The propeller of a toy drone is driven through a plastic gear, and this shaft is what the gear turns on, at up to some 15,000 rpm. It runs in two bronze bushes with 1.5 mm H7 bores, whose outer faces are 11.3 mm apart. Taking the lower face as zero, the gear's hub is pressed on from 11.45 to 15.1 mm with a 1.31 mm bore, after the shaft has been put in from below. The propeller sits on the gear, so the drive torque bypasses the shaft, but the lift, 0.4 N upward, has to be held at the lower bush. It will meet damp grass, and 400,000 are needed each year.

Lift pulls the shaft upward, so a head at the lower end is enough to hold it, and no clip or collar is needed. The head is 2.6 mm across and 0.6 mm thick, and it leaves 0.15 mm to the bush. With the same gap under the gear, the rotor always turns freely.

A pin with one head, 400,000 times a year, is a job for cold heading from wire, which wastes almost nothing. Stainless steel 304 takes the heading and the damp.

The shank is 1.46 mm, for 0.04 mm of play in the bushes. The gear's end must pass through both bushes before it grips, so the knurl may not stand out. The last 3.5 mm are reduced to 1.41 mm and knurled, with crests no larger than the shank. That still leaves 0.1 mm of interference in the gear's bore. The tip is chamfered to start the press fit.

The model, in CadQuery:

```python
"""Rotor shaft, head down. The lower bush's outer face, the brief's zero, lies at z = 11.1."""

import cadquery as cq

TUBE_LOW = 11.6
GEAR_LOW = 23
BUSH_BORE = 1.5
BUSH_FLANGE_H = 0.5
SHAFT_PLAY, SHAFT_HEAD, SHAFT_HEAD_H, SHAFT_TOP = 0.04, 2.6, 0.6, 26.2
SHAFT_D = BUSH_BORE - SHAFT_PLAY
SHAFT_KNURL = SHAFT_D - 0.05  # before knurling; its crests stay within the shaft's size, to pass the bushes
FLOAT = 0.15  # end float at each bush
SHAFT_UNDER = TUBE_LOW - BUSH_FLANGE_H - FLOAT
SHAFT_END = SHAFT_UNDER - SHAFT_HEAD_H
SHAFT_PROFILE = [(0, SHAFT_END), (SHAFT_HEAD / 2 - 0.15, SHAFT_END), (SHAFT_HEAD / 2, SHAFT_END + 0.15),
                 (SHAFT_HEAD / 2, SHAFT_UNDER), (SHAFT_D / 2, SHAFT_UNDER), (SHAFT_D / 2, GEAR_LOW - 0.45),
                 (SHAFT_KNURL / 2, GEAR_LOW - 0.3), (SHAFT_KNURL / 2, SHAFT_TOP - 0.3), (SHAFT_KNURL / 2 - 0.15, SHAFT_TOP), (0, SHAFT_TOP)]

shaft = cq.Workplane("XZ").polyline(SHAFT_PROFILE).close().revolve(360, (0, 0, 0), (0, 1, 0))

result = shaft
```
